One side of a worm gear unit is open, so that its wheel can be put in, and needs a closure that also carries the wheel shaft's outer bearing. The cast case has a 78 mm bore, 9 mm deep, and M5 threads at (±42.5, 26) and (±20, -39) mm from the shaft's axis. The bearing, 30 × 55 × 13 mm, lies inward from the joint plane with a 0.5 mm shim behind it; a 30 × 42 × 7 mm seal follows, and the shaft ends 11 mm outside the joint. Users may bolt the unit to a machine by this side too, with M8 screws at (±59.5, 13) mm. To one side, from 83 mm off the shaft's axis, the case's motor flange reaches 13 mm outside the joint, and the motor on it further. The bearing brings about 0.7 kN, in gear oil; 400 a year.

Plate, bearing boss and mounting ears make one shape that suits a sand casting in A356. Joint face, spigot, bearing seat and seal seat are then turned in one chucking, so the bearing runs true to the case.

The spigot is 77.99 mm and 8 mm long, with an O-ring groove. Inside it the boss goes on to 13 mm, so the 55 mm seat holds the bearing over its full width. The seat's floor lies 0.5 mm beyond the joint, which is the shim's place.

The plate is 11 mm thick, flush with the shaft's end, and takes the seal in a 42 mm bore. A ring-shaped recess 4 mm deep lightens it, crossed by six ribs. The M5 heads are sunk 5.5 mm, so none stands proud when this side is bolted to a machine by its ears. The motor flange does, by 2 mm, and the motor by more: the machine's pad must end within 80 mm of the shaft's axis on that side. The shaft's end turns flush with the pad, without a gap, so the pad also needs a 35 mm opening round it.

The part in build123d (millimetres):

```python
"""Reducer cover. z = 0 is the joint face, and the spigot points to +z. Its ears let the reducer mount on either side."""

import math
from build123d import *

M4, M5, M6, M8 = (4, 0.7), (5, 0.8), (6, 1), (8, 1.25)
CLEARANCE = {M4: 4.5, M5: 5.5, M6: 6.6, M8: 9}
DRAFT = 1
COVE = 2
LEAD_IN = 1
PILOT_SLIP = 0.01
WHEEL_BEARING = (30, 55, 13)  # 6006
WHEEL_SHIM = (45, 54.9, 0.5)  # DIN 988; one behind each bearing, picked to centre the wheel and set the end play
WHEEL_SEAL = (30, 42, 7)
SHOULDER = 3  # behind an outer ring or a seal
GROOVE_W = 2.8
GROOVE_DEPTH = 1.6
CASE_R = 49
CASE_ROOM_R = 38
SIDE_COVER_T = 11
SIDE_COVER_R = 50.5
EAR_HOLE, EAR_R, EAR_CORNER = (59.5, 13), 8, (50.5, 33.5)
CASE_BOSSES = [(s * y, z) for y, z in ((42.5, 26), (20, -39)) for s in (1, -1)]
SIDE_SPIGOT_D, SIDE_SPIGOT_L, SIDE_GROOVE, SIDE_COVER_BORE, SIDE_COVER_SINK = 78, 8, 4, 9, 5.5
DOWN = (Align.CENTER, Align.CENTER, Align.MAX)


def outline(points):
    """A flat face through the points, facing up."""
    face = Face(Wire.make_polygon(points))
    return face if face.normal_at().Z > 0 else Face(Wire.make_polygon(points[::-1]))


def half_section(*points):
    """The section (radius, z) of a piece that is round about z."""
    return Plane.XZ * outline(points)


def bored(d, depth, lead_in=LEAD_IN):
    """A flat-bottomed seat with its lead-in, from z = 0 down."""
    return Solid.revolve(half_section((0, 0), (d / 2 + lead_in, 0), (d / 2, -lead_in), (d / 2, -depth), (0, -depth)), 360, Axis.Z)


def ring_groove(bore, z):
    """The section of an O-ring's groove about z, in the spigot for that bore."""
    return Plane.XZ * Pos(bore / 2, z) * outline([(side * GROOVE_DEPTH, end * GROOVE_W / 2) for side, end in ((-1, -1), (1, -1), (1, 1), (-1, 1))])


def ears_outline():
    """The two mounting ears of the reducer, with the bar between them."""
    with BuildSketch() as ears:
        with BuildLine():
            lobe = CenterArc(EAR_HOLE, EAR_R, -55, 95)
            Polyline(lobe @ 1, EAR_CORNER, (0, EAR_CORNER[1]), (0, -10), (42, -10), lobe @ 0)
        make_face()
        fillet(ears.vertices().sort_by_distance((*EAR_CORNER, 0))[0], 3)
        mirror(about=Plane.YZ)
    return ears.sketch


def side_cover_body():
    """The cover's plate as cast, from its joint face at z = 0 down."""
    with BuildPart() as cover:
        with BuildSketch():
            Circle(SIDE_COVER_R)
            add(ears_outline())
            fillet([v for v in vertices() if abs(math.hypot(v.X, v.Y) - SIDE_COVER_R) < 0.01], 5)
        extrude(amount=-SIDE_COVER_T, taper=DRAFT)
        fillet(cover.edges().group_by(Axis.Z)[0], 1.5)
        # Ribbed recess
        with BuildSketch(Plane.XY.offset(-SIDE_COVER_T)):
            Circle(CASE_ROOM_R - 1)
            Circle(WHEEL_SEAL[1] / 2 + 5, mode=Mode.SUBTRACT)
            with PolarLocations(0, 3, 0, 180):
                Rectangle(2 * CASE_R, 6, mode=Mode.SUBTRACT)
            fillet(vertices(), 3)
        extrude(amount=4, taper=10, mode=Mode.SUBTRACT)
        fillet(cover.faces().filter_by(Axis.Z).group_by(Axis.Z)[1].edges(), COVE)
    return cover.part


def ear_places(z):
    return [Pos(side * EAR_HOLE[0], EAR_HOLE[1], z) for side in (1, -1)]


seat, seal, depth = WHEEL_BEARING[1] / 2, WHEEL_SEAL[1] / 2, WHEEL_BEARING[2]
spigot = (SIDE_SPIGOT_D - PILOT_SLIP) / 2
with BuildPart() as cover:
    add(side_cover_body())
    # Spigot and seats
    revolve(half_section((0, 0), (spigot, 0), (spigot, SIDE_SPIGOT_L - LEAD_IN), (spigot - LEAD_IN, SIDE_SPIGOT_L), (seat + 7, SIDE_SPIGOT_L), (seat + 6, depth), (0, depth)))
    revolve(ring_groove(SIDE_SPIGOT_D, SIDE_GROOVE), mode=Mode.SUBTRACT)
    with Locations((0, 0, depth)):
        add(bored(2 * seat, depth + WHEEL_SHIM[2]), mode=Mode.SUBTRACT)
        Cylinder(seat - SHOULDER, depth + 1, align=DOWN, mode=Mode.SUBTRACT)
    with Locations(Location((0, 0, -SIDE_COVER_T), (180, 0, 0))):
        add(bored(2 * seal, SIDE_COVER_T), mode=Mode.SUBTRACT)
    with Locations(*ear_places(0)):
        Hole(CLEARANCE[M8] / 2)
    with Locations(*[Location((y, z, -SIDE_COVER_T), (180, 0, 0)) for y, z in CASE_BOSSES]):
        CounterBoreHole(CLEARANCE[M5] / 2, SIDE_COVER_BORE / 2, SIDE_COVER_SINK)

result = cover.part
```
